On the right of a cotton candy cart the operator needs a surface for work and for three paper cones. It hangs on the cabinet's side wall, which is 300 mm wide. Datum: the wall's outside face, at the level of the cabinet's top.

Four M5 nuts sit in the wall, 139 mm to each side of the middle, 30 and 95 mm down. On each side a steel strip, 85 mm long, 16 wide and 3 thick, goes under the two screw heads and spreads their pull. The cabinet cover's lip hangs in front of the wall, out to 2 mm and down to 9, and must lift off freely. Air slots lie 45 to 85 mm down and need an open path.

The bowl's clear cover overhangs by 100 mm, 139 mm up, so cones must stand well outside it. They are held upright where they measure 25 mm across, at least 100 mm apart. Load: 50 N anywhere. Reach: at most 330 mm. Syrup is wiped off daily. Yearly need: 4,000.

A load at the far edge levers on the wall, so depth at the root matters most. The shelf is one blank of 1 mm DC01, laser cut, bent and powder coated. It reaches out 280 mm. Its side cheeks are 107 mm deep at the wall and taper to 51 mm at the end, and the underside stays open for the air slots.

Tabs 24 mm wide, bent in from the cheeks, lie on the wall and take the screws in 6.6 mm holes. With 50 N at the middle of the edge, each upper screw pulls with 50 × 280 / 2 × 77 / (77² + 12²) = 89 N; at a corner, one takes about twice that.

The top starts 3 mm from the wall, which leaves 1 mm to the cover's lip. Three 25 mm holes stand in a row 242 mm out and 113 mm apart, 142 mm beyond the overhang.

CAD program (CadQuery, mm):

```python
"""Right shelf."""

import cadquery as cq

T = 1  # all panels; they are bent to an inside radius of one thickness
CAB_D = 300
LAP = 16  # depth of the root's flange, width of the tabs behind the end wall
COVER_GAP = 1
CLEAR = {3: 3.4, 4: 4.5, 5: 5.5, 6: 6.6}  # clearance holes
SHELF_L, SHELF_ROOT, SHELF_END, SHELF_FLAT = 280, 107, 51, 15
SHELF_TAB, TAB_GAP, SHELF_SCREW_Y, SHELF_SCREW_DROPS = 24, 0.05, 139, (30, 95)
SHELF_SLOT = T + 2 * COVER_GAP  # for the cover's lip
CONE_HOLE, CONE_X, CONE_PITCH = 25, 242, 113
SIDES = (-1, 1)


def bent(plane, corner, a, b, start, end, t=T):
    """Sheet bent once: signed legs a and b run from its outside corner, and it runs from start to end along the normal."""
    x, y = corner
    dx = t if a > 0 else -t
    dy = t if b > 0 else -t
    return (
        cq.Workplane(plane)
        .workplane(offset=start)
        .moveTo(x + a, y)
        .lineTo(x + 2 * dx, y)
        .tangentArcPoint((x, y + 2 * dy), relative=False)
        .lineTo(x, y + b)
        .lineTo(x + dx, y + b)
        .lineTo(x + dx, y + 2 * dy)
        .tangentArcPoint((x + 2 * dx, y + dy), relative=False)
        .lineTo(x + a, y + dy)
        .close()
        .extrude(end - start)
    )


def holes(plane, d, points, depth=2 * T):
    """Round cutters that reach depth to each side of the plane."""
    return cq.Workplane(plane).pushPoints(points).circle(d / 2).extrude(depth, both=True)


def shelf():
    half, end = CAB_D / 2, SHELF_L - T / 2
    tab = end - T / 2 - TAB_GAP  # outside of the tabs that back the end wall

    # top and cheeks, a channel in two halves
    body = bent("YZ", (-half, 0), half, -SHELF_ROOT, SHELF_SLOT, tab - 2 * T)
    body = body.union(bent("YZ", (half, 0), -half, -SHELF_ROOT, SHELF_SLOT, tab - 2 * T))
    # relief for the root's flange
    body = body.cut(cq.Workplane("XY").box(2 * (SHELF_SLOT + 3 * T), CAB_D - 8 * T, 2 * T))
    body = body.union(bent("XZ", (SHELF_SLOT, 0), LAP - SHELF_SLOT, -LAP, 6 * T - half, half - 6 * T))
    body = body.union(bent("XZ", (SHELF_L, 0), LAP - SHELF_L, -SHELF_END, 2 * T - half, half - 2 * T))
    for s in SIDES:  # tabs on the cheeks: one takes the screws, one backs the end wall
        body = body.union(bent("XY", (0, s * half), LAP, -s * SHELF_TAB, -SHELF_ROOT, -LAP - 2 * T))
        body = body.union(bent("XY", (tab, s * half), end - LAP - tab, -s * LAP, -SHELF_END, -4 * T))

    taper = (
        cq.Workplane("XZ")
        .polyline([(SHELF_FLAT, -SHELF_ROOT), (SHELF_L, -SHELF_ROOT), (SHELF_L, -SHELF_END), (SHELF_L - 5, -SHELF_END)])
        .close()
        .extrude(half, both=True)
    )
    screws = [(s * SHELF_SCREW_Y, -drop) for s in SIDES for drop in SHELF_SCREW_DROPS]
    return body.cut(taper).cut(holes("YZ", CLEAR[6], screws))


result = shelf().cut(holes("XY", CONE_HOLE, [(CONE_X, k * CONE_PITCH) for k in (-1, 0, 1)]))
```
